Job: close the aft end of a plastic hull and carry two hollow stern caps, on a sailing vessel that also dives. All positions are from the centre of the hull's widest line.

- The hull here measures 372 mm across, 62 above and 134 below, outside a 2.5 mm skin. The part is bonded to the skin below the widest line; above it the skin is a deck that is screwed on later.
- A folded mast's head passes over it, in a channel 116 wide whose floor lies 15 below the datum. The channel is open at the top.
- Each cap is held by three 4.8 mm tapping screws, put in from the hull side: 102 out and 28 up, 160 out and 15 down, 40 out and 105 down.
- Two walls stand against its fore face, their inner sides 80 from the centre. Between them lies a slot, open at the top and to the sea, with its floor 121 down; the deck begins at the walls, and the tail floods and drains through them.
- The caps have no other opening: they flood and drain through this part on both sides, and their air must leave near the top.
- A 4 mm antenna lead runs through to the port cap.
- It lives in salt water. One per vessel, twelve a year.

This is a flat job: a shape that fits the hull, a channel and some holes. I have it routed from 5 mm phenolic laminate, which doesn't corrode and bonds well; a laser would char the edge that the glue must hold. No mould is needed, and the outline comes straight from the hull's lines, leaving a glue line of 0.05 mm at the aft face. The edge is cut square and the hull widens forward, so the line opens to 0.9 mm at the fore face, and the glue must be one that fills gaps.

The channel is cut down from the top edge, 116 mm wide, with 4 mm radii at its lower corners so that no crack starts there.

For the water I put a 56 mm window on each side, 108 mm out and 45 mm down. It lies between the three cap screws and leaves them solid plate; the antenna lead uses the port one. An 8 mm hole each side, 76 mm out and 44 mm up, lets the cap's air out into the open slot, just inboard of its wall.

The windows alone don't drain the caps: they end 73 mm down and a cap's floor lies 129 mm down, so 56 mm of water would stay in each when the vessel is lifted out. So the plate has a 12 mm hole each side, 60 mm out and 113 mm down. It opens just above the slot's floor and leaves 10 mm of water. Each cap needs the same hole through its face, which I ask of the caps' designer.

The screw holes are 5.5 mm, so the 4.8 mm screws pass freely and pull the caps against the plate.

The model, in build123d:

```python
"""Stern frame, drawn flat: X to port and Y up from the centre of the hull's widest line, Z from the aft face toward the bow. Places marked y, z are X, Y here."""

import functools
import math
from build123d import *

PORT, STARBOARD = 1, -1
SIDES = (PORT, STARBOARD)
UP, DOWN = 1, -1
BOW_CAP_X = 1220
NOSE_SEAM = 900
TAIL_SEAM = -1780
STERN_CAP_X = -2510
STATIONS = [  # x, half breadth, depth below the sheer, crown above it
    (STERN_CAP_X, 186, 134, 62), (TAIL_SEAM, 277, 190, 112), (-700, 330, 233, 148),
    (200, 330, 231, 146), (NOSE_SEAM, 288, 164, 102), (BOW_CAP_X, 242, 96, 64)]
FULLNESS = 2.4  # power of the sections' superellipse
BAND, BAND_DRAFT = 15, 3  # the nearly upright strip either side of the sheer
SKIN = 2.5
BOND = 0.1
NOTCH_HALF, NOTCH_FLOOR = 58, -15  # where the stowed masthead lies
FRAME_T = 5
STERN_CAP_SCREWS = [(102, 28), (160, -15), (40, -105)]  # y, z
STERN_VENT = (76, 44, 8)
STERN_WINDOW = (108, -45, 56)  # y, z, diameter
STERN_DRAIN = (60, -113, 12)  # just above the slot's floor; each cap's face needs the same hole


def polar(radius, degrees, about=(0, 0)):
    return about[0] + radius * math.cos(math.radians(degrees)), about[1] + radius * math.sin(math.radians(degrees))


def spread(first, last, count):
    return [first + (last - first) * k / (count - 1) for k in range(count)]


def taut(circles):
    """The face inside a taut line round circles (x, y, r), given counter-clockwise; a negative r bends it the other way."""
    pairs = list(zip(circles, circles[1:] + circles[:1]))
    normals = [math.degrees(math.atan2(b[1] - a[1], b[0] - a[0]) - math.acos((a[2] - b[2]) / math.dist(a[:2], b[:2]))) for a, b in pairs]
    edges = []
    for (a, b), before, normal in zip(pairs, normals[-1:] + normals, normals):
        turn = (normal - before) % 360 if a[2] > 0 else -((before - normal) % 360)
        if a[2]:
            edges.append(Edge.make_three_point_arc(*(polar(a[2], before + turn * k / 2, a) for k in range(3))))
        edges.append(Edge.make_line(polar(a[2], normal, a), polar(b[2], normal, b)))
    return Face(Wire(edges))


def drill(holes):
    """Cuts holes from the part that is being built."""
    tools = []
    for h in holes:
        r = h.get("ream", h["d"]) / 2
        mouth = h.get("tap", 2 * r) / 2
        points = [(0, -1), (mouth, -1)]
        if "countersink" in h:
            points = [(0, -4), (h["countersink"] / 2, -4), (h["countersink"] / 2, 0), (mouth, h["countersink"] / 2 - mouth)]
        if "counterbore" in h:
            d, depth = h["counterbore"]
            lip = [(h["rim"] / 2 + 1, -1), (d / 2, (h["rim"] - d) / 2)] if "rim" in h else [(d / 2, -1)]
            points = [(0, -1), *lip, (d / 2, depth), (mouth, depth)]
        if "tap" in h:
            points += [(mouth, h["tap_depth"]), (r, h["tap_depth"])]
        points += [(r, h["depth"]), (0, h["depth"] + 0.6 * r)]
        tool = Solid.revolve(Face(Wire.make_polygon([(x, 0, z) for x, z in points])), 360, Axis.Z)
        tools.append(tool.moved(Plane(h["at"], z_dir=h["along"]).location))
    add(tools, mode=Mode.SUBTRACT)


def plate(outline, thickness, holes=(), windows=()):
    """A flat piece on z = 0."""
    with BuildPart() as flat:
        with BuildSketch():
            add(outline)
            if windows:
                add(list(windows), mode=Mode.SUBTRACT)
        extrude(amount=thickness, dir=(0, 0, 1))
        if holes:
            drill(holes)
    return flat.part


def oblong(x, y, length, height, corner):
    return taut([(x + i * (length / 2 - corner), y + j * (height / 2 - corner), corner) for i, j in ((1, 1), (-1, 1), (-1, -1), (1, -1))])


def disc(x, y, d):
    return Face(Wire.make_circle(d / 2, Plane((x, y, 0))))


LEAN = BAND * math.tan(math.radians(BAND_DRAFT))


@functools.cache
def faired(x):
    """Half breadth, depth and crown of the outside at x, on the fair curve through the stations."""
    weights = [math.prod((x - o[0]) / (s[0] - o[0]) for o in STATIONS if o is not s) for s in STATIONS]
    return [sum(w * s[k] for w, s in zip(weights, STATIONS)) for k in (1, 2, 3)]


def lines(x, inset=0):
    return [v - inset * math.hypot(1, w - v) for v, w in zip(faired(x), faired(x + 1))]


def girth(x, way, inset=0, count=25):
    """Points (y, z) of a section, from the port band over deck or bottom to the starboard band."""
    half, depth, crown = lines(x, inset)
    points = []
    for angle in spread(0, 180, count):
        c, s = polar(1, angle)
        r = (abs(c) ** FULLNESS + abs(s) ** FULLNESS) ** (-1 / FULLNESS)
        points.append(((half - LEAN) * r * c, way * (BAND + ((crown if way == UP else depth) - BAND) * r * s)))
    return points


STERN_FRAME_X = STERN_CAP_X


def frame_face(x0, inset=SKIN + BOND / 2, thickness=FRAME_T):
    """What fits inside the hull between x0 and one thickness ahead."""
    x = min((x0, x0 + thickness), key=lambda x: sum(faired(x)))
    top, bottom, half = girth(x, UP, inset), girth(x, DOWN, inset), lines(x, inset)[0]
    sides = [Wire.make_polygon([top[k], (s * half, 0), bottom[k]], close=False) for k, s in ((0, 1), (-1, -1))]
    return Face(Wire([*(Edge.make_spline(p, parameters=list(range(len(p)))) for p in (top, bottom)), *sides[0].edges(), *sides[1].edges()]))


windows = [oblong(0, NOTCH_FLOOR + 100, 2 * NOTCH_HALF, 200, 4)]
windows += [disc(s * y, z, d) for s in SIDES for y, z, d in (STERN_WINDOW, STERN_VENT, STERN_DRAIN, *((*p, 5.5) for p in STERN_CAP_SCREWS))]

result = plate(frame_face(STERN_FRAME_X), FRAME_T, windows=windows)
```
